We need the piece that closes the underside of a shielded module port, 14.0 mm wide inside and 48.8 deep, between two sheet walls 0.25 thick. Measured back from the mouth and up from the cage's underside, the walls' lower edges lie 0.5 up, but over the first 10.25 mm they stop 9.9 up, and there the outside must stay 14.5 wide to pass a panel; from 10.25 to 12.75, and again from 48.65 back, they reach down to the underside itself; board pins with shoulders 1.3 wide come down from each wall at 12.1, 20.35, 28.6, 36.85 and 45.1, and tabs 3.0 wide at 16.2 and 41.0. A gasket frame welded to the first 10 mm pushes this piece rearward with about 80 N, the host board lies 0.5 below, and 300,000 are needed a year.

The piece has to fill the walls' cut-outs at the nose, lap the walls behind it, and let pins and tabs through. Nickel silver strip of 0.25 from a progressive die does this in one thickness.

At the nose, flanges 9.85 high stand flush with the walls and keep the outside at 14.5. Their rear edges start 0.1 ahead of the walls, and if the gasket's push closes that gap, it lands edge on edge: 80 / (2 x 9.3 x 0.25) = 17 MPa. From 12.8 to 48.4 back, flanges 2.9 high run outside the walls and overlap them by 2.4, which closes the seam. The first pin comes down in the break between the two kinds of flange. The other four pass through slots 2.0 long, and the tabs through slots of 3.4, all cut across the bend. The tabs can then be folded under the sheet, where they use 0.25 of the 0.5 above the board.

The model, in CadQuery:

```python
"""Floor. The origin is the middle of the mouth, 12.75 above the cage's underside; the cage runs back along -x."""

import cadquery as cq

T, BEND_R, PLAY = 0.25, 0.25, 0.05
CORNER = BEND_R + T
PORT_W = 14.0
HEIGHT = 25.5
TOP, INNER, OUTER = HEIGHT / 2, PORT_W / 2, PORT_W / 2 + T
FRONT_PINS = [-12.1 - 8.25 * i for i in range(5)]
FLOOR_END, FLANGE_END, FLANGE_H, PIN_SLOT = -48.4, -12.8, 2.9, 2.0
SEAM_X, SEAM_Z = -10.25, -2.85
CLINCHES = [-16.2, -41.0]
CLINCH_SLOT = 3.4


def folded(inner, top, x0, x1):
    """Floor sheet with both sides bent up, from x0 to x1."""
    outer, flat = inner + T, inner - BEND_R
    return (
        cq.Workplane("YZ")
        .workplane(offset=x0)
        .moveTo(-outer, top)
        .lineTo(-outer, CORNER - TOP)
        .tangentArcPoint((CORNER, -CORNER))
        .lineTo(flat, -TOP)
        .tangentArcPoint((CORNER, CORNER))
        .lineTo(outer, top)
        .lineTo(inner, top)
        .lineTo(inner, CORNER - TOP)
        .tangentArcPoint((-BEND_R, -BEND_R))
        .lineTo(-flat, T - TOP)
        .tangentArcPoint((-BEND_R, BEND_R))
        .lineTo(-inner, top)
        .close()
        .extrude(x1 - x0)
    )


rim = FLANGE_H - TOP

# Low flanges lap the walls; tall ones lie flush with them at the nose
low = folded(OUTER, rim, FLOOR_END, FLANGE_END).edges("|Y").edges(">Z").fillet(0.5)
tall = folded(INNER, SEAM_Z - PLAY, SEAM_X + 2 * PLAY, 0)
plate = (
    cq.Workplane("XY", origin=(FLANGE_END / 2, 0, -TOP))
    .rect(-FLANGE_END, 2 * (OUTER - CORNER))
    .extrude(T)
)
floor = low.union(plate).union(tall)

# Slots for the pins and tabs of the shell
for centres, length in [(FRONT_PINS[1:], PIN_SLOT), (CLINCHES, CLINCH_SLOT)]:
    slots = (
        cq.Workplane("XY", origin=(0, 0, -TOP))
        .pushPoints([(x, y) for x in centres for y in (OUTER, -OUTER)])
        .rect(length, 2 * CORNER)
        .extrude(CORNER)
    )
    floor = floor.cut(slots)

result = floor
```
